An operator's touch panel hangs at the end of an arm beside a machine and needs a box, open at the rear for a separate lid. The datum is the middle of the box's front face. The panel needs a 192 x 138 cut-out; its frame is 204 x 145, and with its clips it reaches 32 back.

The arm meets the left end. Its two M5 screws are 30 apart, at 16.2 up and 15.4 back and at 12 down and 25.6 back, so the screen leans 20 degrees. A 4 mm stiffening plate is welded inside that end and, by an ear 18 long at top and bottom, to those two walls; the screws' 5 mm heads lie on it. A hand may press the far end with 50 N. The lid's four M3 screws enter from top and bottom, 90 each side and 31 back. We make 200 a year.

I fold the box from 1.5 mm DC01: a front with four walls, 240 x 168 and 40 deep. At 200 a year a moulding tool would not pay, and the stiffening plate can be welded straight in before painting.

The width comes from the arm's end. Wall and plate take 5.5 mm and the screw heads 5, and that still leaves 14 to the panel's body. A depth of 40 holds the clips at 32 with room for the lid behind them. The frame covers the cut-out's edge and leaves a border of 18 at the sides and 11.5 above and below.

A push of 50 N at the far end puts 50 × 0.24 = 12 N m on the arm's end. The thin wall would flex alone, so the holes there are plain 5.5 mm and the plate carries the clamping. The end walls run the full height and reach over the corners, but do not close them: a slit of 1.5 mm stays between them and the top and bottom walls, and a relief of 3 x 3 at each front corner. The front bend alone would then carry the arm's end, at 12 000 / (162 × 1.5² / 6) = 198 N/mm², and DC01 may yield at 140. So the plate's ears must be welded to the top and bottom walls: each takes 6 N m, which is 6 000 / (1 × 18² / 6) = 111 N/mm² in a weld of 1 mm throat. The lid's screws pass through 3.4 mm holes in the top and bottom walls, so none show in front.

The part in CadQuery (millimetres):

```python
"""Screen housing: the origin is the middle of the front face; x points right, y up and z forward, so back is -z."""

import cadquery as cq

CLEARANCE = {3: 3.4, 4: 4.5, 5: 5.5, 6: 6.6, 8: 9, 10: 11}

SHEET = 1.5
DOUBLER = 4
ARM_LENGTH = 147
HOUSING = (240, 168, 40)
CUT_OUT = (192, 138)
TILT = 20
# the screen's place, seen from the arm's pivot
SCREEN_AT = cq.Location((ARM_LENGTH + HOUSING[0] / 2, -20, 5), (1, 0, 0), 90 - TILT)
HOUSING_BOLTS = [(ARM_LENGTH + SHEET + DOUBLER, 0, z) for z in (-15, 15)]

x, y, depth, gap = HOUSING[0] / 2, HOUSING[1] / 2, HOUSING[2], 2 * SHEET
back = cq.Workplane("XY", origin=(0, 0, -depth))
upward = (True, True, False)


def folded(width, length, t):
    """Sheet of thickness t, folded back along both sides and bent to an inside radius of t."""
    outer = back.box(width, length, depth, centered=upward).edges("|Y and >Z").fillet(2 * t)
    inner = back.box(width - 2 * t, length, depth - t, centered=upward).edges("|Y and >Z").fillet(t)
    return outer.cut(inner)


housing = folded(2 * x, 2 * (y - gap), SHEET).union(
    folded(2 * y, 2 * (x - gap), SHEET).rotate((0, 0, 0), (0, 0, 1), 90)
)

# the end walls reach over the corners
end_walls = back.rarray(2 * x - SHEET, 1, 2, 1).box(SHEET, 2 * y, depth - gap - SHEET, centered=upward)
housing = housing.union(end_walls)

cut_out = (
    cq.Workplane("XY", origin=(0, 0, -SHEET))
    .box(CUT_OUT[0], CUT_OUT[1], SHEET, centered=upward)
    .edges("|Z")
    .fillet(1)
)
housing = housing.cut(cut_out)

bolt_points = [(SCREEN_AT.inverse * cq.Location(point)).toTuple()[0] for point in HOUSING_BOLTS]
bolt_holes = (
    cq.Workplane("YZ", origin=(-x, 0, 0))
    .pushPoints([point[1:] for point in bolt_points])
    .circle(CLEARANCE[5] / 2)
    .extrude(SHEET + DOUBLER)
)
back_screw_holes = (
    cq.Workplane("XZ", origin=(0, 0, 9 - depth))
    .rarray(180, 1, 2, 1)
    .circle(CLEARANCE[3] / 2)
    .extrude(y, both=True)
)
housing = housing.cut(bolt_holes).cut(back_screw_holes)

result = housing
```
